400 a year: the hinge for a robot's sprung wheel arm. The arm swings 4.8° up and down from level, all day, near a wet-mopped floor, and nobody will grease it.

A fork on the chassis is 50 mm wide outside with a 30.4 mm gap, its two cheeks reamed to 12 mm in line. Between them the arm turns on two polymer bushes of 12 mm bore, with centres 9 mm either side of the middle. The wheel stands to one side of the arm, so with half the robot's weight on it and a side scrub the hinge sees a twisting moment of 38 Nm across its axis. A technician must be able to free the arm on the bench with hand tools. There is room for 35 mm each way from the middle.

Twist governs the diameter. The cheeks' centres are 40.2 mm apart, so each takes 38/0.0402 = 945 N. At the bush, 11.1 mm further in, bending is 10.5 Nm. On an 11.95 mm pin that makes 63 MPa, well within stainless 304, which also survives the mopping water and gives the dry bushes a rust-free surface.

The pin is turned to 11.95 mm, 0.05 mm under the reamed bores, so it pushes in by hand. Near each end is a 9 mm groove for a spring clip. The grooves begin 25.15 mm from the middle, just outside the 50 mm fork, so the clips, with 0.05 mm of slack in their grooves, hold the pin with 0.2 mm of play a side, and the notches lie outside the bending.

Overall length is 57.3 mm. Both ends are chamfered and alike, so it goes in either way round. Taking off one clip frees it.

The part in OpenSCAD (millimetres):

```openscad
// Pivot pin.

$fn = 96;

PIN_D = 12;
CLEVIS_W = 50;

// DIN 6799
CLIP_D = 9;
CLIP_T = 1.1;
PIN_END = 3.5;

PIN_FIT = PIN_D - 0.05;
CLIP_Z = CLEVIS_W / 2 + 0.15;

end = CLIP_Z + PIN_END;
half = [
    [PIN_FIT, CLIP_Z],
    [CLIP_D, CLIP_Z],
    [CLIP_D, CLIP_Z + CLIP_T + 0.05],
    [PIN_FIT, CLIP_Z + CLIP_T + 0.05],
    [PIN_FIT, end - 0.6],
    [PIN_FIT - 1.2, end],
    [0, end]
];

// The solid that a profile of (diameter, z) sweeps about z.
module turned(points) {
    rotate_extrude()
        polygon([for (p = points) [p[0] / 2, p[1]]]);
}

turned(concat(
    [for (i = [len(half) - 1 : -1 : 0]) [half[i][0], -half[i][1]]],
    half
));
```
